Make 50,000 housings a year for the line-voltage board of a 415 g breaker release, lifted by this part, in 40 °C air; plastics must be V-0, moulds have at most two slides. In mm behind the breaker's seat (x), across (y) and above the coil's axis (z), an earthed steel frame (top z 17, inner sides y ±17.5, back x 71.5-74) has inward arches of 5 x 3.8, 0.9 proud, at x 22 and 53, z 12; coil terminals 2.2 across rise from 3.4 square posts at x 67.5, y ±6. The board spans x 5.1-90.4, y ±18, underside z 20, with a thermistor hanging 14 below it at x 86.7; lid legs press it at x 9, 40, 64 and 87, lid barbs catch at x 24.5 and 78.5, z 25.7 (27.7 at x 78.5 on the negative y side), and an 8 x 7.3 lead bush for 1.2 panels sits at x 82, y 8.

The board needs a closed, insulating box that goes onto the frame without screws. Moulded PA6 V0 gives both, and unfilled it is tough enough for snaps.

Four loops, 10 mm wide and 1.4 mm thick, reach down inside the frame's legs and catch under the arches. Each bends in by about 0.7 mm to pass. Lifting the unit puts only about 1 N on each.

A wall and two ribs straddle the frame's back. The ribs run on beside the terminal posts, which lines the terminals up with 3.6 mm holes in the floor.

The floor is 1.2 mm thick and keeps the board off earthed steel. Eight ledges under the lid's legs hold the board 1.8 mm above it. Behind the frame the floor drops into a pocket, leaving 8.8 mm below the thermistor for leads and bush. Flats in the bush's hole stop it turning.

Barb windows and loop eyes all open sideways, so two slides suffice.

The model, in CadQuery:

```python
"""Housing."""

import cadquery as cq

DRAFT, WALL, PLAY = 0.6, 1.2, 0.1
FLOOR_R, CORNERS = 0.4, (0.8, 0.8)
SIDES = (-1, 1)
SHEET = 2.5
FRAME_L = 74
FRAME_W = 40
FRAME_TOP = 17
BACK_X, INSIDE_Y = FRAME_L - SHEET, FRAME_W / 2 - SHEET
LANCE_L, LANCE_H = 5, 0.9
LANCE_W = 3.8
LANCE_X, LANCE_Z = (22, 53), (-8, 12)
TERMINAL_X = 67.5
TERMINAL_Y = 6
TERMINAL_HOLE = 3.6
POST_W = 3.4
BOX_X0, BOX_X1, BOX_Y, BOX_TOP, BOX_R = 3.5, 92, 19.5, 28, (0.8, 2)
HUMP_X, HUMP_Y, HUMP_H = 74.3, -10, 1.3
POCKET_X0, POCKET_X1, POCKET_Y, POCKET_LOW = 75, 91, 18, -4
WINDOW_L, WINDOW_H = 3.8, 1.4
WINDOWS = [(24.5, -1, 25), (78.5, -1, 27), (24.5, 1, 25), (78.5, 1, 25)]  # x, side, z
BOARD_Z = 20
BOARD_Y = 18
LEDGE_X = (9, 40, 64, 87)
LUG_Z = 12.5  # the lugs that key the housing to frame and coil reach down to here
LOOP_W, LOOP_T, LOOP_Y, LOOP_TIP = 10, 1.4, INSIDE_Y - PLAY, 4.5  # the loops that snap over the lances
LEAD_IN, LEAD_IN_L = 0.9, 2
EYE_L, EYE_H = LANCE_L + 0.2, LANCE_W + 0.5
BUSH_X, BUSH_Y, BUSH_HOLE, BUSH_FLATS = 82, 8, 8, 7.3


def block(x0, x1, y0, y1, z0, z1, radii=None):
    """A moulded block, full size at z0 and drafted toward z1; radii at its front and rear corners."""
    plan = cq.Sketch().rect(x1 - x0, abs(y1 - y0))
    if radii:
        plan = plan.vertices("<X").fillet(radii[0]).reset()
        plan = plan.vertices(">X").fillet(radii[1]).reset()
    part = (
        cq.Workplane("XY", origin=((x0 + x1) / 2, (y0 + y1) / 2, z0))
        .placeSketch(plan)
        .extrude(abs(z1 - z0), taper=DRAFT)
    )
    if z1 < z0:
        part = part.mirror("XY", (0, 0, z0))
    return part


def prism(plane, points, start, end):
    """A polygon on a plane, extruded from start to end along the plane's normal."""
    return cq.Workplane(plane).workplane(offset=start).polyline(points).close().extrude(end - start)


def loop_eyes(z, side):
    """One side's windows for the lances at z. The edge that catches is a flat wedge, which takes up the play."""
    way = 1 if z < 0 else -1
    catch, inner, crest, outer = z + way * LANCE_W / 2, LOOP_Y - LOOP_T, INSIDE_Y - LANCE_H, FRAME_W
    eye = [(inner, 0), (crest, 0), (LOOP_Y, PLAY), (outer, PLAY), (outer, -EYE_H), (inner, -EYE_H)]
    return [prism("YZ", [(side * y, catch + way * h) for y, h in eye], x - EYE_L / 2, x + EYE_L / 2) for x in LANCE_X]


def snap_loops(root, z):
    """Four loops that reach from root past the lances at z; each has a lead-in."""
    way = 1 if z > root else -1
    tip = z + way * LOOP_TIP
    loops = cq.Workplane()
    for s in SIDES:
        for x in LANCE_X:
            loops = loops.union(block(x - LOOP_W / 2, x + LOOP_W / 2, s * (LOOP_Y - LOOP_T), s * LOOP_Y, root, tip))
        lead_in = [(s * LOOP_Y, tip - way * LEAD_IN_L), (s * LOOP_Y, tip), (s * (LOOP_Y - LEAD_IN), tip)]
        for tool in [prism("YZ", lead_in, 0, FRAME_L), *loop_eyes(z, s)]:
            loops = loops.cut(tool)
    return loops


def rounded_floor(body, radius=FLOOR_R):
    return body.faces("<Z").edges().fillet(radius)


def box_plan(inset, z0, z1):
    """The housing's plan, inset all round."""
    radii = [max(r - inset, 0.6) for r in BOX_R]
    return block(BOX_X0 + inset, BOX_X1 - inset, inset - BOX_Y, BOX_Y - inset, z0, z1, radii)


def hump(inset):
    """The raised rear corner of housing and lid."""
    top = BOX_TOP + HUMP_H
    ramp = [(HUMP_X, BOX_TOP), (BOX_X1, BOX_TOP), (BOX_X1, top), (HUMP_X + 1, top)]
    return box_plan(inset, BOX_TOP, top).intersect(prism("XZ", ramp, -HUMP_Y, BOX_Y))


def housing_room():
    pocket = block(POCKET_X0 + WALL, POCKET_X1 - WALL, WALL - POCKET_Y, POCKET_Y - WALL, FRAME_TOP + WALL, POCKET_LOW + WALL, CORNERS)
    return rounded_floor(box_plan(WALL, BOX_TOP + HUMP_H, FRAME_TOP + WALL)).union(rounded_floor(pocket))


def housing_lugs():
    """A wall and two ribs straddle the frame's back; the ribs run on as cheeks beside the bobbin's posts."""
    cheek, front, rear, lead_in = TERMINAL_Y + POST_W / 2, BACK_X - PLAY / 2, FRAME_L + PLAY / 2, LUG_Z + LEAD_IN_L
    lugs = block(front - LOOP_T, BACK_X, -2 * cheek + WALL, 2 * cheek - WALL, FRAME_TOP, LUG_Z)
    for s in SIDES:
        lugs = lugs.union(block(TERMINAL_X, POCKET_X0 + WALL / 2, s * cheek, s * (cheek + WALL), FRAME_TOP, LUG_Z))
    slot = [(front, FRAME_TOP), (rear, FRAME_TOP), (rear, lead_in), (rear + 0.7, LUG_Z), (front - 0.7, LUG_Z), (front, lead_in)]
    lugs = lugs.cut(prism("XZ", slot, -BOX_Y, BOX_Y))
    funnel = [(-cheek, lead_in), (cheek, lead_in), (cheek + 0.6, LUG_Z), (-cheek - 0.6, LUG_Z)]
    return lugs.cut(prism("YZ", funnel, TERMINAL_X, front - LOOP_T))


def bush_hole():
    """Round with two flats, so that the bush can't turn."""
    plane = cq.Workplane("XY", origin=(BUSH_X, BUSH_Y, POCKET_LOW))
    flats = plane.rect(BUSH_FLATS, 2 * BUSH_HOLE).extrude(WALL)
    return plane.circle(BUSH_HOLE / 2).extrude(WALL).intersect(flats)


housing = (
    box_plan(0, BOX_TOP, FRAME_TOP)
    .union(hump(0))
    .union(block(POCKET_X0, POCKET_X1, -POCKET_Y, POCKET_Y, FRAME_TOP, POCKET_LOW, CORNERS))
)
blend = [(POCKET_X1 - 1, FRAME_TOP), (POCKET_X1 - 1, FRAME_TOP - 4), (BOX_X1 - 0.2, FRAME_TOP)]
housing = housing.union(
    prism("XZ", blend, -POCKET_Y, POCKET_Y).intersect(
        block(POCKET_X0, BOX_X1 - 0.3, -POCKET_Y, POCKET_Y, FRAME_TOP, POCKET_LOW, CORNERS)
    )
)
housing = housing.cut(housing_room()).union(snap_loops(FRAME_TOP, LANCE_Z[1])).union(housing_lugs())
for x, s in ((x, s) for x in LEDGE_X for s in SIDES):  # the board lies on these
    housing = housing.union(
        block(x - 0.5, x + 0.5, s * (BOARD_Y - 1.1), s * (BOX_Y - 1), FRAME_TOP + WALL, BOARD_Z)
    )

windows = (
    cq.Workplane("XY")
    .pushPoints([(x, s * BOX_Y, z) for x, s, z in WINDOWS])
    .box(WINDOW_L, 3 * WALL, WINDOW_H)
)
terminal_holes = (
    cq.Workplane("XY", origin=(0, 0, FRAME_TOP))
    .pushPoints([(TERMINAL_X, s * TERMINAL_Y) for s in SIDES])
    .circle(TERMINAL_HOLE / 2)
    .extrude(WALL)
)
housing = housing.cut(windows).cut(terminal_holes).cut(bush_hole())

result = housing
```
